Drying nitrogen, 135 l/min at about 60 °C, enters a wafer dryer's bowl from a block on its outside, and the joint between the two must not leak. The block's base is flat, 110 mm along the bowl and 28 mm across, with a central recess of 36 x 12.5 mm, while the bowl's wall is round, 309 mm across outside; under the recess the wall has two 12 mm holes, 22 mm apart along the bowl, and two M5 studs, welded to the wall's outside 90 mm apart, pass through the block and draw it down onto the wall. The gas is throttled before the block, so hardly any pressure is left at the joint, but it goes straight to the wafers and must pick up no particles; 200 joints a year.

A flat base on a round wall leaves a wedge-shaped gap, and this part has to fill it. Across 28 mm the wall falls away by 14² / (2 × 154.5) = 0.63 mm.

I use 3 mm silicone sheet. When the studs draw the block down by 0.7 mm at the middle line, the sheet is squeezed by 23% there and still touches at its long edges. A 1 mm sheet would have to give 70%. Silicone is soft enough for this and stands 60 °C.

The outline follows the block's base, 110 x 28 mm. The 36 x 12.5 mm window matches the recess and leaves both gas holes open, with 7.75 mm of sheet on either side as the seal. Two 5.5 mm holes pass the studs, which also keep the sheet in place.

All of this is a flat outline, so it is cut by a jet of plain water and needs no tool. A laser would burn the silicone and leave silica dust on the window's edge, where the gas would carry it to the wafers.

The model, in build123d:

```python
"""Gas gasket."""

from build123d import *

CLEAR = {3: 3.4, 4: 4.5, 5: 5.5, 6: 6.6, 8: 9}
Z = Vector(0, 0, 1)
GAS_HOLE_X = 11
GAS_HOLE_D = 12
GAS_MANIFOLD, GAS_GASKET_T, GAS_STUD_X = (110, 28, 22), 3, 45


def aim(at, way):
    """A place whose z points along way."""
    return Plane(Vector(at), z_dir=Vector(way)).location


def drill(d, depth, places=((0, 0, 0),), way=Z):
    with Locations(*[aim(p, way) for p in places]):
        Cylinder(d / 2, depth, align=(Align.CENTER, Align.CENTER, Align.MIN), mode=Mode.SUBTRACT)


def pad(size, radius, length, at=(0, 0), plane=Plane.XY, mode=Mode.ADD):
    """A rectangle with round corners, extruded."""
    with BuildSketch(plane) as outline:
        with Locations(at):
            RectangleRounded(size[0], size[1], radius)
    extrude(outline.sketch, amount=length, dir=plane.z_dir, mode=mode)


GAS_STUDS = [(s * GAS_STUD_X, 0) for s in (-1, 1)]
GAS_ROOM = (2 * GAS_HOLE_X + GAS_HOLE_D + 2, GAS_HOLE_D + 0.5)

with BuildPart() as gasket:
    pad(GAS_MANIFOLD, 4, GAS_GASKET_T)
    pad(GAS_ROOM, 6, GAS_GASKET_T, mode=Mode.SUBTRACT)
    drill(CLEAR[5], GAS_GASKET_T, GAS_STUDS)

result = gasket.part
```
